Steel legs in a machine frame carry two accurately faced plates, which are bolted on and levelled with shims. Each of their screws needs a solid seat on its leg. Datum: the screw's axis, in the middle of the seat.
- The leg is a 60 × 60 × 4 box tube with 8 mm outer corners. The seat goes on its open end or on its side; legs are cut to suit the seat's height.
- An M8 × 25 screw comes through a 14 mm plate and a 1 mm shim, 50 across.
- The worst pull on one screw is 2 kN, when the robot above brakes hard.
- The frame is coated as a whole. The number needed is 800 a year.

The seat has to close a hollow tube and hold a thread, so a thick steel plate is enough. S235 is laser-cut, tapped, and welded to the leg, which is the same steel.

It is 60 square with 8 mm corners, flush with the tube, and gives the 50 mm shim full support. The screw has 25 - 14 - 1 = 10 mm left to engage. A 12 mm plate, tapped through, takes all of it, and the tip doesn't bottom.

Over the tube's 52 mm opening, treated as a strip on two walls, 2 kN gives 2000 × 52 / 4 = 26 000 N mm. Beside the screw's hole the section is 44 × 12² / 6 = 1060 mm³, which makes 25 MPa. The weld's distortion matters more than strength. The shims take that up, and the pad is not faced.

The part in build123d (millimetres):

```python
"""Leg pad."""

import math
from collections import defaultdict, namedtuple
from types import SimpleNamespace as Sizes
from build123d import *

Z = Vector(0, 0, 1)
PITCH = {2: 0.4, 3: 0.5, 4: 0.7, 5: 0.8, 6: 1.0, 8: 1.25, 10: 1.5, 12: 1.75}
TAP_DRILL = {2: 1.6, 3: 2.5, 4: 3.3, 5: 4.2, 6: 5.0, 8: 6.8, 10: 8.5, 12: 10.2}
CLEAR = {2: 2.4, 3: 3.4, 4: 4.5, 5: 5.5, 6: 6.6, 8: 9.0, 10: 11.0}
LEAD = 0.5  # lead-in chamfer of bores and spigots
Holes = namedtuple("Holes", "at way d depth kind pitch", defaults=["drill", None])
REAMED = 13  # seats up to this size are reamed, larger ones bored


def groove_face(f):
    plane = Plane(Vector(f.at[0]), z_dir=f.way)
    points = [plane.to_local_coords(Vector(p)) for p in f.at]
    if len(points) == 2:
        return teardrop(*[(p.X, p.Y, f.d / 2) for p in points], plane)
    return Face(plane.from_local_coords(Wire([Edge.make_three_point_arc(*points)]).offset_2d(f.d / 2)))


def cut(*features):
    """Drills, taps, bores and grooves the piece that is being built."""
    tools = defaultdict(list)
    for f in features:
        if f.kind == "groove":
            tools[f.kind].append(Solid.extrude(groove_face(f), f.way * f.depth))
            continue
        r, deep = (CLEAR[f.d] if f.kind == "sink" else f.d) / 2, f.depth
        mouth = {"seat": [(r + LEAD, 0), (r, LEAD)], "rivet": [(r + LEAD, 0), (r, LEAD)], "sink": [(1.13 * f.d, 0), (r, 1.13 * f.d - r)]}.get(f.kind, [(r, 0)])
        core, more = (TAP_DRILL[f.d] / 2, 2.5 * PITCH[f.d]) if f.kind == "tap" else (r - 0.1, 0.5 * (f.kind == "seat" and f.d <= REAMED))  # the drill goes deeper than tap and reamer
        floor = [(core, deep), (core, deep + more), (0, deep + more + 0.6 * core * (f.kind == "seat"))] if more else [(0, deep + 0.6 * r * (f.kind == "dimple"))]
        hole = Solid.revolve(outline([(0, 0), *mouth, (r, deep), *floor], Plane.XZ), 360, Axis.Z)
        tools[f.kind.replace("through", "tap")] += [hole.moved(Plane(Vector(p), z_dir=f.way).location) for p in f.at]
    for alike in tools.values():
        add(alike, mode=Mode.SUBTRACT)


def block(x, y, z, r=0, axis=Axis.Z, mode=Mode.ADD):
    """A box between the given limits, with the edges along one axis rounded."""
    solid = Solid.make_box(x[1] - x[0], y[1] - y[0], z[1] - z[0], Plane((x[0], y[0], z[0])))
    add(solid.fillet(r, solid.edges().filter_by(axis)) if r else solid, mode=mode)


def outline(corners, plane=Plane.XY, faired=False):
    """A face through corners (u, v) or (u, v, radius); faired corners are cubic curves, for lofts."""
    points, edges = [Vector(c[0], c[1]) for c in corners], []
    ends = []
    for k, p in enumerate(points):
        r = corners[k][2] if len(corners[k]) > 2 else 0
        a, b = (points[k - 1] - p).normalized(), (points[(k + 1) % len(points)] - p).normalized()
        half = math.acos(max(-1, min(1, a.dot(b)))) / 2
        back = r / math.tan(half) if r else 0
        ends.append((p + a * back, p + (a + b).normalized() * (r / math.sin(half) - r) if r else None, p + b * back))
    for k, (start, middle, end) in enumerate(ends):
        if middle is not None and faired:
            edges.append(Edge.make_bezier(start, start + (points[k] - start) * 0.555, end + (points[k] - end) * 0.555, end))
        elif middle is not None:
            edges.append(Edge.make_three_point_arc(start, middle, end))
        if (ends[(k + 1) % len(ends)][0] - end).length > 1e-6:
            edges.append(Edge.make_line(end, ends[(k + 1) % len(ends)][0]))
    return Face(plane.from_local_coords(Wire(edges)))


def teardrop(big, small, plane=Plane.XY, inset=0):
    """A face round two circles (u, v, radius)."""
    a, b, ra, rb = Vector(big[:2]), Vector(small[:2]), big[2] - inset, small[2] - inset
    along = (b - a).normalized()
    lean = (ra - rb) / (b - a).length
    left, right = (along * lean + Z.cross(along) * (side * math.sqrt(1 - lean * lean)) for side in (1, -1))
    edges = [Edge.make_three_point_arc(a + left * ra, a - along * ra, a + right * ra), Edge.make_line(a + right * ra, b + right * rb),
             Edge.make_three_point_arc(b + right * rb, b + along * rb, b + left * rb), Edge.make_line(b + left * rb, a + left * ra)]
    return Face(plane.from_local_coords(Wire(edges)))


PLATE_THICK = 14
PAD = Sizes(side=60, thick=12, shim=1, plate_stock=15)
PAD.behind = PLATE_THICK + PAD.shim + PAD.thick
PAD_THREAD = [Holes([(0, 0, 0)], -Z, 8, PAD.thick, "through")]

with BuildPart() as pad:
    block((-PAD.side / 2, PAD.side / 2), (-PAD.side / 2, PAD.side / 2), (-PAD.thick, 0), 8)
    cut(*PAD_THREAD)

result = pad.part
```
